- Covers a thermal flow sensor, which compares two heated windings on a capillary. Draughts or uneven warmth would shift its zero.
- Datum: centre of the aluminium base's top face, x along the capillary, y to the back.
- The base is 63 × 19 mm and 6 mm thick, with M2.5 threads right through at (-12, -7) and (12, 7).
- The capillary, 0.9 mm thick, rises at x = ±20 and crosses 9 mm above the base.
- Two foam pads, 39 × 13 × 4 mm, stand on edge, one on each side of the capillary, and must be held against it.
- A terminal board passes under the front, 0.2 mm below the base's face. Its leads rise at y = -12.5.
- Screw heads 5.5 mm across sit on the base at x = ±28. A bracket stands at y = 9.85, and a circuit board hangs 22 mm above the base.
- Indoors, 15 to 40 °C. It is opened on the bench for service.
- Yearly need: 1,500.

The sensor needs still air and even temperature. Foam gives the first. For the second I mill the lid from solid aluminium, which spreads heat along its length and into the base.

- **Pocket:** 7.9 mm wide, which is 1 mm less than two 4 mm pads plus the 0.9 mm tube, so each pad is pressed by 0.5 mm at the tube. The full 8.9 mm would leave the foam no squeeze, and a pad cut slightly thin would not be held against the capillary. The pocket is 13 mm deep, the pads' height, under a 2 mm roof.
- **Length:** the pocket's 46 mm leaves 2.5 mm beyond each leg of the tube. With 1.5 mm end walls the lid is 49 mm long and clears the base's screw heads by 0.75 mm.
- **Corners:** a 3.2 mm radius lets a 6 mm cutter run round at full depth. The arcs start at x = 19.8, just past the pads' ends at 19.5.
- **Sides:** the lid is 19 mm wide like the base, so its side walls are 5.55 mm thick. That takes the two 2.9 mm screw holes with 1.6 mm of metal towards the pocket and about 1 mm on the outside.

CAD program (OpenSCAD, mm):

```openscad
// Sensor lid.

$fn = 96;

CLEAR_M2_5 = 2.9;
CORNER = 1;
BASE_W = 19;
CAPILLARY_D = 0.9;
LID_L = 49;
LID_H = 15;
LID_SCREWS = [[-12, -7], [12, 7]];
FOAM_T = 4;
FOAM_SQUEEZE = 0.5;  // of each pad, at the capillary
POCKET_L = 46;
POCKET_DEPTH = 13;
POCKET_R = 3.2;
POCKET_W = 2 * (FOAM_T - FOAM_SQUEEZE) + CAPILLARY_D;
eps = 0.01;

module rectangle_chamfered(l, w, c) {
    hull() {
        square([l - 2 * c, w], center = true);
        square([l, w - 2 * c], center = true);
    }
}

module rectangle_rounded(l, w, r) {
    offset(r = r)
        square([l - 2 * r, w - 2 * r], center = true);
}

module lid() {
    difference() {
        linear_extrude(height = LID_H)
            rectangle_chamfered(LID_L, BASE_W, CORNER);

        translate([0, 0, -eps])
            linear_extrude(height = POCKET_DEPTH + eps)
                rectangle_rounded(POCKET_L, POCKET_W, POCKET_R);

        for (p = LID_SCREWS)
            translate([p[0], p[1], -eps])
                cylinder(h = LID_H + 2 * eps, d = CLEAR_M2_5);
    }
}

lid();
```
